At the stern of a paddy raft's drive unit, a plate ties the sealed box and side rails to two 10 mm rods that carry the unit, about 25 N at each. In mm from the midpoint between the rods, which are at (±243, 0), the box takes M4 screws at (±116; 1, −31, −68) and (±60, 1), and the rails at (±197; 1, −31, −68). An antenna arm is screwed on at (±28, 12) and may be loaded with 50 N, 164 behind the plate. Two drive covers, 31 wide with tops at −47.5, stand through it at ±156, and a cable gland sits ahead of it at (−21, −31). The solar panel lies at 22. For belt repairs the plate must slide back along the rods without disturbing the drives. It lives in sun and splashes, and 500 are wanted a year.

One flat sheet reaches every point named, so I laser-cut it from 5052 aluminium and anodise it. It is 2.5 mm thick and 517 x 96 mm.

The antenna arm sets the thickness. Its 50 N at 164 mm gives 8.2 N m, half to each side, which twists the 25 mm strip above the windows. That is about 84 MPa in shear, and this sheet yields at roughly 110.

The drive covers get notches open at the bottom, 33 mm wide, so the plate slides off past them. Their mouths are rounded to 10 mm. Three windows lighten the plate, and the middle one gives access to the gland.

Both ends are bent forward as 13 mm ears, which stiffen the plate beside the rods. The 10.3 mm rod holes stay 5 mm clear of the bends and so keep round.

Clinch nuts hold the antenna arm's screws, because nothing can be reached behind them.

The part in build123d (millimetres):

```python
"""Rear plate."""

from build123d import *

SIDES = (1, -1)  # left, right; or front, rear
M4_CLEAR = 4.5
CLINCH_M4_HOLE = 5.4
FRAME_CLEAR = 4.4
POST_Y = 243
ROD_Z = 198
SHEET_CORNER_R = 2
PLATE_T = 2.5  # of both end plates, and their bend radius
PLATE_W, PLATE_TOP, PLATE_BOTTOM, PLATE_CORNER_R = 517, 19, -77, 6
EAR_FLANGE, EAR_TOP, EAR_BOTTOM, EAR_HOLE, ROD_HOLE = 13, 5, -70, (232, -43), 10.3
PLATE_WINDOWS, PLATE_WINDOW_TOP, PLATE_WINDOW_BOTTOM, PLATE_WINDOW_R = [(-76, 50), (0, 80), (76, 50)], -6, -62, 9  # middle, width
PLATE_ROWS, GAUGE_ROW, GAUGE_HOLE = (1, -31, -68), -11, 4
TAB_SCREW_Y, INNER_RIB_Y, OUTER_RIB_Y, NOTCH_GAP, NOTCH_MOUTH_R = 197, 60, 116, 1, 10
SHELF_SCREW_Y = 28
SHELF_SCREW_H = 12
PLATE_SCREWS = [(s * OUTER_RIB_Y, h) for s in SIDES for h in PLATE_ROWS] + [(s * INNER_RIB_Y, PLATE_ROWS[0]) for s in SIDES]
TAB_SCREWS = [(s * TAB_SCREW_Y, h) for s in SIDES for h in PLATE_ROWS]
SHELF_SCREWS = [(s * SHELF_SCREW_Y, SHELF_SCREW_H) for s in SIDES]
SCREW_Y = 156
SCREW_Z = 38
BELT_PITCH = 3
BELT_TEETH = 84
PULLEY_TEETH = 20
CENTRES = (BELT_TEETH - PULLEY_TEETH) * BELT_PITCH / 2
TENSION = 1
COVER_W = 31
COVER_CORNER_R = 4
HANGER_SCREWS = (94, 138)
COVER_TOP = CENTRES + TENSION + COVER_W / 2


def rounded_polygon(corners):
    """A face through corners (x, y, radius)."""
    with BuildSketch(mode=Mode.PRIVATE) as outline:
        Polygon(*[c[:2] for c in corners], align=None)
        for x, y, radius in corners:
            if radius:
                fillet(outline.vertices().sort_by_distance((x, y, 0))[0], radius)
    face = outline.sketch_local.face()
    return face if face.normal_at().Z > 0 else -face


def bent_section(points, thickness, radius):
    """The section of a bent sheet, whose face on the right of its run has its corners at points."""
    run = [Vector(*p) for p in points]
    ways = [(b - a).normalized() for a, b in zip(run, run[1:])]
    left = [Vector(-w.Y, w.X) for w in ways]
    shifts = [left[0], *[(a + b) / (1 + a.dot(b)) for a, b in zip(left, left[1:])], left[-1]]
    turns = [0, *[a.cross(b).Z for a, b in zip(ways, ways[1:])], 0]
    near = [(p.X, p.Y, t and radius + thickness * (t > 0)) for p, t in zip(run, turns)]
    far = [(p.X + s.X * thickness, p.Y + s.Y * thickness, t and radius + thickness * (t < 0)) for p, s, t in zip(run, shifts, turns)]
    return rounded_polygon(near + far[::-1])


EAR_SECTION = [(PLATE_W / 2 - 2 * PLATE_T - 1, 0), (PLATE_W / 2, 0), (PLATE_W / 2, EAR_FLANGE)]


def end_plate_face(rear):
    """The flat of an end plate between its two flanges."""
    with BuildSketch(mode=Mode.PRIVATE) as face:
        with Locations((0, (PLATE_TOP + PLATE_BOTTOM) / 2)):
            RectangleRounded(PLATE_W - 4 * PLATE_T, PLATE_TOP - PLATE_BOTTOM, PLATE_CORNER_R)
        for middle, width in PLATE_WINDOWS:
            with Locations((middle, (PLATE_WINDOW_TOP + PLATE_WINDOW_BOTTOM) / 2)):
                RectangleRounded(width, PLATE_WINDOW_TOP - PLATE_WINDOW_BOTTOM, PLATE_WINDOW_R, mode=Mode.SUBTRACT)
        holes = [(ROD_HOLE, [(s * POST_Y, 0) for s in SIDES]), (M4_CLEAR if rear else FRAME_CLEAR, PLATE_SCREWS), (M4_CLEAR, TAB_SCREWS)]
        holes.append((GAUGE_HOLE, [(s * x, y) for s in SIDES for x, y in (EAR_HOLE, (TAB_SCREW_Y, GAUGE_ROW), (OUTER_RIB_Y, GAUGE_ROW))]))
        if rear:
            holes.append((CLINCH_M4_HOLE, SHELF_SCREWS))
            width = COVER_W + 2 * NOTCH_GAP
            with Locations(*[(s * SCREW_Y, SCREW_Z - ROD_Z) for s in SIDES]):  # notches round the case covers
                RectangleRounded(width, 2 * (COVER_TOP + NOTCH_GAP), COVER_CORNER_R + NOTCH_GAP, mode=Mode.SUBTRACT)
            fillet(face.vertices().filter_by(lambda v: abs(abs(abs(v.X) - SCREW_Y) - width / 2) < 0.01 and v.Y < PLATE_BOTTOM + 0.01), NOTCH_MOUTH_R)
        else:
            holes.append((CLINCH_M4_HOLE, [(s * SCREW_Y, SCREW_Z + h - ROD_Z) for s in SIDES for h in HANGER_SCREWS]))
        for d, places in holes:
            with Locations(*places):
                Circle(d / 2, mode=Mode.SUBTRACT)
    return face.sketch_local


rear = True

face, ear = end_plate_face(rear), bent_section(EAR_SECTION, PLATE_T, PLATE_T)
with BuildPart() as plate:
    extrude(Plane.XZ.offset(-EAR_TOP) * ear, amount=EAR_TOP - EAR_BOTTOM, dir=(0, -1, 0))
    fillet(plate.edges().group_by(Axis.Z)[-1].filter_by(Axis.X), SHEET_CORNER_R)
    mirror(about=Plane.YZ)
    extrude(face, amount=PLATE_T)

result = plate.part
```
